The angle scale of a projector runs round a turning ring of radius 194, with a mark every half degree up to its edge. Design the fixed scale beside it, which lets the inspector read to 2 minutes or better. It also covers two ball bearings.

Radii are from the ring's centre, heights from the ring's face. The part lies on a housing that spans 16 degrees to either side of the middle, out to radius 221, with its top at −2.5. Two bearing studs end at the same height, at radius 201.5 and ±12 degrees. Each has an M3 thread for a button head screw. The bearings reach in to radius 192 and up to −3.1. The ring must never rub, and both scales should lie in one plane. Oily fingers will touch it. 150 a year.

Both scales should be level, so the plate is 2.5 thick: it lies on the housing at −2.5 and ends flush with the ring's face. Its inner edge is at radius 194.4, a gap of 0.4 that is small enough to read across. Outside it follows the housing, 32 degrees long and out to radius 221, and so covers the bearings except for the strip under the ring.

Thirty divisions take up 29 half degrees of the ring. Each is one minute short of half a degree, so it reads 1 minute. The scale is 14.5 degrees long and fits between the screws at ±12 degrees.

The 31 marks are 60 degree V cuts, 0.3 deep and running out to radius 199. I use 6061 aluminium, laser cut, engraved and left bare, as oily fingers don't make it rust. Two 3.4 holes take the M3 screws.

Without figures the inspector would have to count up to 30 marks that are all alike, and could take the wrong end for zero, which is 14.5 degrees away, and be up to 15 degrees out. So 0, 10, 20 and 30 are engraved at every tenth mark, 3 high and from radius 200 outward, with the cutter that makes the marks. Seen from the front, they rise counterclockwise. The vernier reads right only if the ring's degrees rise the same way, so I ask the ring's designer to number them counterclockwise too.

The model, in FreeCAD:

```python
"""Vernier."""

from math import cos, radians, sin, tan
import FreeCAD as App
import Part
from FreeCAD import Vector

CLEAR = {3: 3.4, 4: 4.5, 5: 5.5, 6: 6.6, 8: 9, 10: 11}  # holes for metric screws
O = Vector(0, 0, 0)
Z = Vector(0, 0, 1)


def around(r, angles):
    return [Vector(r * cos(radians(a)), r * sin(radians(a)), 0) for a in angles]


RING_R = 194
TRACK_R = 192
TICK_STEP = 0.5
TICK_DEPTH = 0.3
TICK_ANGLE = 60
SPAN = 16
LID_T = 2.5
HOUSING_R = 221
ROLLER_D = 19
ROLLERS = around(TRACK_R + ROLLER_D / 2, (-12, 12))
VERNIER = [(k - 15) * TICK_STEP * 29 / 30 for k in range(31)]  # reads one minute
FIGURE_R, FIGURE_H, FIGURE_W, FIGURE_PITCH = 200, 3, 1.8, 2.4
LINE = 0.4  # room for an engraved line, which is 0.35 wide
FIGURES = {  # upright strokes as (side, foot, head), then the heights of level ones; -1 is left or low, 1 right or high
    "0": ([(-1, -1, 1), (1, -1, 1)], [-1, 1]),
    "1": ([(0, -1, 1)], []),
    "2": ([(-1, -1, 0), (1, 0, 1)], [-1, 0, 1]),
    "3": ([(1, -1, 1)], [-1, 0, 1]),
}


def prism(points, direction):
    return Part.Face(Part.makePolygon(points + points[:1])).extrude(direction)


def sector(r, z, half):
    """Part of a ring, half degrees to each side of x."""
    corners = [(r[0], z[0]), (r[1], z[0]), (r[1], z[1]), (r[0], z[1]), (r[0], z[0])]
    profile = Part.Face(Part.makePolygon([Vector(x, 0, h) for x, h in corners]))
    return profile.rotated(O, Z, -half).revolve(O, Z, 2 * half)


def tick(start, end):
    """An engraved V along x, in a face at z = 0."""
    half = TICK_DEPTH * tan(radians(TICK_ANGLE / 2))
    points = [
        Vector(start, 0, -TICK_DEPTH),
        Vector(start, 2 * half, TICK_DEPTH),
        Vector(start, -2 * half, TICK_DEPTH),
    ]
    return prism(points, Vector(end - start, 0, 0))


def number(text):
    """The engraved strokes of a number on x, with its head outward and its left toward y."""
    middle, up, out = FIGURE_R + FIGURE_H / 2, (FIGURE_H - LINE) / 2, (FIGURE_W - LINE) / 2
    strokes = []
    for k, digit in enumerate(text):
        y = ((len(text) - 1) / 2 - k) * FIGURE_PITCH
        uprights, levels = FIGURES[digit]
        for side, foot, head in uprights:
            stroke = tick(middle + foot * up - LINE / 2, middle + head * up + LINE / 2)
            strokes.append(stroke.translated(Vector(0, y - side * out, 0)))
        for level in levels:
            stroke = tick(-FIGURE_W / 2, FIGURE_W / 2).rotated(O, Z, 90)
            strokes.append(stroke.translated(Vector(middle + level * up, y, 0)))
    return strokes


def make_housing_cover():
    cover = sector((RING_R + 0.4, HOUSING_R), (-LID_T, 0), SPAN)
    for p in ROLLERS:
        cover = cover.cut(Part.makeCylinder(CLEAR[3] / 2, LID_T, p, -Z))
    return cover


vernier = make_housing_cover()
mark = tick(RING_R, RING_R + 5)
for a in VERNIER:
    vernier = vernier.cut(mark.rotated(O, Z, a))
for k in range(0, 31, 10):  # the minutes rise counterclockwise, as the ring's degrees must
    for stroke in number(str(k)):
        vernier = vernier.cut(stroke.rotated(O, Z, VERNIER[k]))

result = vernier.removeSplitter()
Part.show(result)
```
